At the robot's wrist a small reducer turns the tool flange. Your part clamps the reducer's case into the wrist head and keeps dirt out.

Zero is the front face of the case, which is 80 mm across and 7 mm thick, in an 80 mm bore. The head's end face is 21 mm further forward. Eight M3 threads in the head lie behind the case on a 72 mm circle, and the case has clearance holes for them. Inside, the turning hub is 62 mm across up to 15 mm and the flange's rim up to 19 mm; screw heads on a 56 mm circle reach 22 mm. Ahead of them the flange is 50 mm across, for a 50 × 62 × 5 seal. The gripper, 72 mm across, starts at 35 mm.

The case must not slip at 44 N m. The head is 92 mm across; keep within that. 800 per year.

The cap is a sleeve that stands on the reducer's case, with a rim over the head's end. The sleeve is 21.2 mm long, so the rim stays 0.2 mm clear of the head and all the screw force goes into the case. Eight M3 at about 2 kN, with friction of 0.15 at 36 mm radius, hold 8 × 2,000 × 0.15 × 0.036 = 86 N m, twice the peak.

I turn it from 6061-T6. Between the 80 mm outside and a 64 mm bore there is 8 mm of wall, enough for 3.4 mm holes on the 72 mm circle and 1 mm of air round the hub. The bore keeps 64 mm until 22.6 mm. Then a lip of 56 mm backs the seal, which sits in a 62 mm recess at the front.

The rim is 91 mm across and ends at 29 mm, 6 mm short of the gripper. Each screw head lies in a notch 6.35 mm wide that is milled open to the rim, so dirt falls out.

CAD program (CadQuery, mm):

```python
"""Bearing cap. The front face of the reducer's case, the brief's zero, is at z = 165 here; the gripper lies toward +z."""

import cadquery as cq

SLIP = 0.04  # comes off a spigot that slides into its seat
FLANGE_SEAL_WIDTH = 5
CASE_6_FLANGE = (158, 165)
HEAD_D = 92
HEAD_END = 186
CAP_END, CAP_GAP = 194, 0.2  # the cap stands on the reducer's case, and its screws go through both
BEARING_CAP = [(64, CASE_6_FLANGE[1]), (80 - SLIP, CASE_6_FLANGE[1]), (80 - SLIP, HEAD_END + CAP_GAP), (HEAD_D - 1, HEAD_END + CAP_GAP), (HEAD_D - 1, CAP_END), (62, CAP_END),
               (62, CAP_END - FLANGE_SEAL_WIDTH), (56, CAP_END - FLANGE_SEAL_WIDTH), (56, 187.6), (64, 187.6)]
CAP_SCREWS_COUNT, CAP_SCREWS_CIRCLE, CAP_SCREWS_FIRST = 8, 72, 22.5
CAP_SCREWS_TOP, CAP_SCREWS_D, CAP_SCREWS_DEPTH = HEAD_END + 1.5, 3.4, 23.5
CAP_NOTCH = 6.35  # each screw's head lies in a notch that is open to the rim

cap = (
    cq.Workplane("XZ")
    .polyline([(d / 2, z) for d, z in BEARING_CAP])
    .close()
    .revolve(360, (0, 0, 0), (0, 1, 0))
)
cap = cap.faces("<Z").edges().chamfer(0.5)
cap = cap.faces(">Z").edges(cq.selectors.RadiusNthSelector(0)).chamfer(0.5)
cap = cap.faces(">Z").edges(cq.selectors.RadiusNthSelector(-1)).chamfer(1)

seats = cq.Workplane("XY", origin=(0, 0, CAP_SCREWS_TOP))
notches = (
    seats.polarArray(CAP_SCREWS_CIRCLE * 0.75, CAP_SCREWS_FIRST, 360, CAP_SCREWS_COUNT)
    .slot2D(CAP_SCREWS_CIRCLE / 2 + CAP_NOTCH, CAP_NOTCH)
    .extrude(CAP_END - CAP_SCREWS_TOP)
)
holes = (
    cq.Workplane("XY", origin=(0, 0, CAP_SCREWS_TOP))
    .polarArray(CAP_SCREWS_CIRCLE / 2, CAP_SCREWS_FIRST, 360, CAP_SCREWS_COUNT)
    .circle(CAP_SCREWS_D / 2)
    .extrude(-CAP_SCREWS_DEPTH)
)

result = cap.cut(notches).cut(holes)
```
